A hand-turned switch comes up through a 46 mm round hole in a 6 mm steel cover and is drawn tight from above by a nut. Something welded on the cover must stop the switch's neck from turning and give that nut a seat. The neck is 45 mm across with two flats 41 mm apart, and this keyed length ends 5 mm above the cover; the nut must clear it. Outside the 58 mm nut, a weather cap with a 68 mm rim closes on a flat rubber ring that rests on the same seat. The fitter turns the switch with up to 3 N·m. The unit stands outdoors; 600 are built a year.

Keying the neck and seating the nut can both be done by one flat ring, so I cut it from 8 mm S235 plate and weld it to the cover. The laser makes the shaped hole as easily as a round one; no broach or milling is needed.

The hole is 45.5 mm with two flats 41.3 mm apart. That is 0.15 mm of play at each flat, enough to drop the neck in, and it lets the neck turn by less than 1° either way. At 3 N·m the flats are hardly loaded.

With 8 mm of height the top lies 3 mm above the keyed length, so the nut pulls against the ring and never lands on the key.

The outside is 72 mm. The cap's 68 mm rim and its rubber then rest wholly on the ring, with 2 mm left over all round.

CAD program (OpenSCAD, mm):

```openscad
// Switch ring. The two flats in its hole keep the switch from turning.

$fn = 192;

SWITCH_RING_D = 72;
SWITCH_RING_H = 8;
NECK_KEY_D = 45;
NECK_FLATS = 41;
eps = 0.01;

module neck_hole() {
    intersection() {
        circle(NECK_KEY_D / 2 + 0.25);
        square([2 * NECK_KEY_D, NECK_FLATS + 0.3], center = true);
    }
}

difference() {
    cylinder(h = SWITCH_RING_H, r = SWITCH_RING_D / 2);
    translate([0, 0, -eps])
        linear_extrude(SWITCH_RING_H + 2 * eps)
            neck_hole();
}
```
